A toy quadcopter with a camera under its belly needs something at each corner to stand on, 400,000 a year in all. The datum is the centre of a flat seat, 9.5 mm across, under the arm; the floor is 58.6 mm below. The seat has a 5 mm socket, 2.1 mm deep, with a 1.6 mm keyway reaching 3.7 mm outward, and above it a pilot for a 1.4 x 8 mm screw. A rib 2.6 mm wide continues the seat outward along the arm to 12 mm. The ground contact should lie 35 to 50 mm further out than the seat, for a steady stance clear of the camera. A hard landing puts 8 N upward on one of the four, at its outer edge if it lands badly. Parents must be able to replace it.

It should bend and spring back, so I mould it in polypropylene. It sweeps outward in an arc to a flat foot 10.5 mm wide, which ends 45.3 mm out.

The section is a T: a 1.4 mm web on the inner side and a rib outside, which is deepest at the top, where the moment is greatest. About half way down, 8 N x 19 mm on a section modulus of some 7 mm³ gives 22 MPa; polypropylene yields near 30.

At the seat a 4.8 mm peg with a key stops the leg turning, and one screw through it holds the leg. The rib's top bears on the arm 11.5 mm out. The screw then feels 8 x (45.3 - 11.5) / 11.5 = 24 N; on the round seat alone it would be nearly 70 N. A gusset joins pad and rib. The leg parts along its inner face, so rib and peg come from one mould half.

CAD program (FreeCAD, mm):

```python
"""Leg."""

import math
import FreeCAD as App
import Part
from FreeCAD import Vector

SEAM = 67  # above the floor
DRAFT = 1
SMALL_SCREW = dict(d=1.4, head=2.7, high=1.16, pilot=1.1, clear=1.6, boss=3.0, bore=3.0)
LEG_SEAT = -8.4
LEG_H = SEAM + LEG_SEAT
LEG_PAD_D, LEG_PAD_T, LEG_WEB = 9.5, 2.5, 1.4
LEG_RIB = (2.2, 1.5)
LEG_HEEL = 12
LEG_CURVE = [(5.2, -LEG_PAD_T), (21.7, -23), (36, -LEG_H)]
LEG_ROWS = [(0, 9.2, 9), (12, 8.6, 7.2), (28, 7.4, 4.8), (44, 6.6, 3.8), (LEG_H, 7, 4.2)]  # depth, width, reach of the rib
FOOT_W, FOOT_L, FOOT_T = 10.5, 9.3, 1.4
PEG_D = 4.8
PEG_H = 2
PEG_KEY_W = 1.4
PEG_KEY_R = 3.6


def between(rows, x):
    """The row at x, on a smooth curve through the given rows."""
    k = max(0, min(len(rows) - 2, sum(r[0] <= x for r in rows) - 1))

    def slope(i, j):
        a, b, c = rows[max(i - 1, 0)], rows[i], rows[min(i + 1, len(rows) - 1)]
        if a is b or b is c:
            return (c[j] - a[j]) / (c[0] - a[0])
        return ((b[j] - a[j]) / (b[0] - a[0]) * (c[0] - b[0]) + (c[j] - b[j]) / (c[0] - b[0]) * (b[0] - a[0])) / (c[0] - a[0])

    a, b = rows[k], rows[k + 1]
    h = b[0] - a[0]
    t = (x - a[0]) / h
    return [(1 + 2 * t) * (1 - t) ** 2 * a[j] + t * (1 - t) ** 2 * h * slope(k, j) + t * t * (3 - 2 * t) * b[j] + t * t * (t - 1) * h * slope(k + 1, j) for j in range(1, len(a))]


def section(half, z):
    """A closed outline at height z, from the points of its +y half."""
    points = [Vector(x, -y, z) for x, y in half] + [Vector(x, y, z) for x, y in half[::-1]]
    return Part.makePolygon(points + points[:1])


def tongue(x, end, width, z):
    """A flat face at height z, straight from end to x and rounded beyond x."""
    r = width / 2
    tip = x + math.copysign(r, x - end)
    arc = Part.Arc(Vector(x, r, z), Vector(tip, 0, z), Vector(x, -r, z)).toShape()
    sides = Part.makePolygon([Vector(x, -r, z), Vector(end, -r, z), Vector(end, r, z), Vector(x, r, z)])
    return Part.Face(Part.Wire([arc] + sides.Edges))


def leg_peg(play):
    height = PEG_H + play
    key_w = PEG_KEY_W + 2 * play
    peg = Part.makeCylinder(PEG_D / 2 + play, height)
    key = Part.makeBox(PEG_KEY_R + 2 * play, key_w, height, Vector(-play, -key_w / 2, 0))
    peg = peg.fuse(key).removeSplitter()
    if not play:
        peg = peg.makeChamfer(0.3, [e for e in peg.Edges if e.CenterOfMass.z > height - 0.01])
    return peg


def under_leg():
    """What lies under the leg's pad and inside its curve."""
    arc = Part.Arc(*[Vector(x, -30, z) for x, z in LEG_CURVE]).toShape()
    outline = [LEG_CURVE[-1], (LEG_H + 30, -LEG_H), (LEG_H + 30, -LEG_H - 30), (-30, -LEG_H - 30), (-30, -LEG_PAD_T), LEG_CURVE[0]]
    rest = Part.makePolygon([Vector(x, -30, z) for x, z in outline])
    return Part.Face(Part.Wire([arc] + rest.Edges)).extrude(Vector(0, 60, 0))


curve = Part.Arc(*[Vector(x, 0, z) for x, z in LEG_CURVE]).toShape().Curve
mx, mz, radius = curve.Center.x, curve.Center.z, curve.Radius

sections = []
for k in range(8):  # a T section: the web faces inward, the rib outward
    depth = (LEG_H + 0.5) * k / 7
    width, reach = between(LEG_ROWS, depth)
    face, back = (mx + math.sqrt(r * r - (depth + mz) ** 2) for r in (radius, radius + LEG_WEB))
    half = [(face - 0.5, width / 2 + 0.1), (back, width / 2 - 0.45), (back + 0.3, LEG_RIB[0] / 2), (face + reach, LEG_RIB[1] / 2)]
    sections.append(section(half, -depth))
leg = Part.makeLoft(sections, True, False, False, 8)

pad = tongue(0, LEG_CURVE[0][0] + 0.6, LEG_PAD_D, 0).extrude(Vector(0, 0, -LEG_PAD_T - 1))

# a gusset from the pad into the rib
half = [(LEG_CURVE[0][0], LEG_PAD_D / 2 - 0.4), (0.75 * LEG_HEEL, LEG_RIB[1] / 2)]
(x0, y0), (x1, y1) = half
grow = LEG_HEEL * math.tan(math.radians(DRAFT))
slant = math.hypot(x1 - x0, y0 - y1)
low = [
    (x0 - grow, y0 + grow * (slant + y0 - y1) / (x1 - x0)),
    (x1 + grow, y1 + grow * (slant - y0 + y1) / (x1 - x0)),
]
gusset = Part.makeLoft([section(half, 0), section(low, -LEG_HEEL)], True, True)

foot_x = LEG_CURVE[-1][0] + FOOT_L - FOOT_W / 2
foot = tongue(foot_x, LEG_CURVE[-1][0] - 0.5, FOOT_W, -LEG_H).extrude(Vector(0, 0, FOOT_T))

leg = leg.fuse(pad).removeSplitter()
leg = leg.fuse(gusset).removeSplitter()
leg = leg.fuse(foot).removeSplitter()
leg = leg.cut(under_leg())
leg = leg.fuse(leg_peg(0)).removeSplitter()
leg = leg.cut(Part.makeCylinder(SMALL_SCREW["clear"] / 2, PEG_H + LEG_PAD_T + 2, Vector(0, 0, -LEG_PAD_T - 1)))

result = leg.removeSplitter()
Part.show(result)
```
